Wanted: the hollow motor shaft of a robot joint. It runs at up to 3,200 rpm with 7.5 N m. Positions in mm from its front end:
- 0 to 20: wave generator of the gear, bore 44, pressed on from the front.
- 0 to 7, inside: outer ring of a 25 x 37 x 7 bearing, bonded in. Its inner ring sits on a slowly turning tube, 23.5 across further back, that runs through the whole shaft.
- 24.5 to 31.5: bearing 45 x 58 x 7, put on from the front.
- 35.5 to 63.5: magnet rotor, bore 42, bonded on from the rear.
- 67 to 74: bearing 35 x 47 x 7, put on from the rear.
- From there to 82.5: brake hub, bore 34, round up to 76 and from there on with one flat 15.5 from the axis; 8 N m.
- 84.7 to 93.5: encoder nut M30x1, which clamps hub and bearing.

Each robot has two, so 160 a year.

Everything slides on from one end or the other, so the diameters fall away from a collar in the middle. The collar, 48.8 mm across, stops the front bearing on one side and the rotor on the other. A 38.4 mm shoulder stops the rear bearing.

The seats follow their fits: 44.04 for the pressed wave generator, 45.01 and 35.01 for the bearings, and 41.9 under the rotor, which leaves 0.1 for adhesive. They are ground in one holding, so that gear, rotor and bearings share an axis.

The bore is 25 mm, 0.75 clear of the tube all round. At the front it opens to 37.05 for the inner bearing, a little large because the press fit outside closes it.

The brake's flat is milled 15.5 mm from the axis. The M30 thread is only 15 in radius, so the flat runs off over it without cutting it.

Thin walls, a fine thread and a driving flat call for a strong steel: 42CrMo4, turned from tempered bar.

The part in FreeCAD (millimetres):

```python
"""Large rotor shaft. Its front end lies at z = 61, and z runs toward its rear."""

import FreeCAD as App
import Part
from FreeCAD import Vector

PILOT = 0.02
PRESS = 0.04
BOND = 0.1
BEARING_FIT = 0.01
CAM_SHRINK, CAM_SEAT_PLAY = 0.03, 0.02  # the wave generator's press fit closes the seat inside it; the bearing is bonded in afterwards
SPRING_ROOM = 1.5
END_PLATE_T, REAR_SUNK = 7, 2  # the rear bearing reaches under the plate, just short of the stator
SHAFT_EDGE = 0.3  # lead-in on turned edges
FACE_Z = 5  # the output bearing's face, behind the housing's mouth

# Bearings: bore, outside diameter, width
front_bearing = (45, 58, 7)  # 6809
rear_bearing = (35, 47, 7)  # 6807
inner_bearing = (25, 37, 7)  # 6805

cam_seat = 44
rotor_seat = 42
tail = 34
flat = 15.5
tail_thread_d = 30
shaft_bore = 25
hub_top = 6.5  # over the end plate
ring_h = 5
spacer = 25

bearing_w = 22
cup_length = 54
cam_w = 20
stator_length = 34

cup_z = FACE_Z + bearing_w
carrier_z = cup_z + cup_length
cam_z = carrier_z - cam_w
front_z = carrier_z + 3 + SPRING_ROOM
stator_z = front_z + front_bearing[2] + 1
plate_z = stator_z + stator_length + 2.5
rear_z = plate_z - REAR_SUNK
brake_z = plate_z + END_PLATE_T
board_z = brake_z + spacer
ring_z = board_z - 2 - ring_h


def broken(profile, edge):
    """A profile of (radius, z), running anticlockwise, with a lead-in on each square outer corner."""
    points = [Vector(r, z, 0) for r, z in profile]
    out = []
    for before, here, after in zip(points[-1:] + points[:-1], points, points[1:] + points[:1]):
        a, b = here - before, after - here
        size = min(edge, 0.35 * a.Length, 0.35 * b.Length)
        a.normalize()
        b.normalize()
        if here.x > 0 and a.cross(b).z > 0.95:
            out += [here - a * size, here + b * size]
        else:
            out.append(here)
    return [(p.x, p.y) for p in out]


def section(profile, edge):
    """The half section of a round piece about z."""
    points = [Vector(r, 0, z) for r, z in broken(profile, edge)]
    return Part.Face(Part.makePolygon(points + points[:1]))


def inner_ring_d(bearing):
    bore, d, width = bearing
    return round(bore + 0.32 * (d - bore), 1)


# The magnets lie between the stator's winding heads.
rotor_start = stator_z + 3

rear_end = rear_z + rear_bearing[2]
hub_end = brake_z + hub_top - 0.5
shaft_end = ring_z - 0.5

# Diameter, from, to.
rotor_shaft_seats = [
    (cam_seat + PRESS, cam_z, carrier_z),
    (front_bearing[0] + BEARING_FIT, carrier_z, stator_z - 1),
    (inner_ring_d(front_bearing) - 0.4, stator_z - 1, rotor_start),
    (rotor_seat - BOND, rotor_start, rear_z - 2.5),
    (inner_ring_d(rear_bearing) - 0.4, rear_z - 2.5, rear_z),
    (rear_bearing[0] + BEARING_FIT, rear_z, rear_end - 0.2),
    (tail - PILOT, rear_end - 0.2, hub_end),
    (tail_thread_d, hub_end, shaft_end),
]

inner_seat_r = (inner_bearing[1] + CAM_SHRINK + CAM_SEAT_PLAY) / 2
relief = inner_ring_d(inner_bearing) / 2 + 1
floor = cam_z + inner_bearing[2]

outside = [(d / 2, z) for d, z0, z1 in rotor_shaft_seats for z in (z0, z1)]
rotor_shaft_profile = [
    (inner_seat_r, cam_z),
    *outside,
    (shaft_bore / 2, shaft_end),
    (shaft_bore / 2, floor + 2),
    (relief, floor + 2),
    (relief, floor),
    (inner_seat_r, floor),
]

shaft = section(rotor_shaft_profile, SHAFT_EDGE).revolve(Vector(0, 0, 0), Vector(0, 0, 1), 360)

# The flat that drives the brake's hub.
flat_z = brake_z - 1
flat_cut = Part.makeBox(tail - flat, 2 * tail, shaft_end - flat_z, Vector(flat, -tail, flat_z))

result = shaft.cut(flat_cut).removeSplitter()
Part.show(result)
```
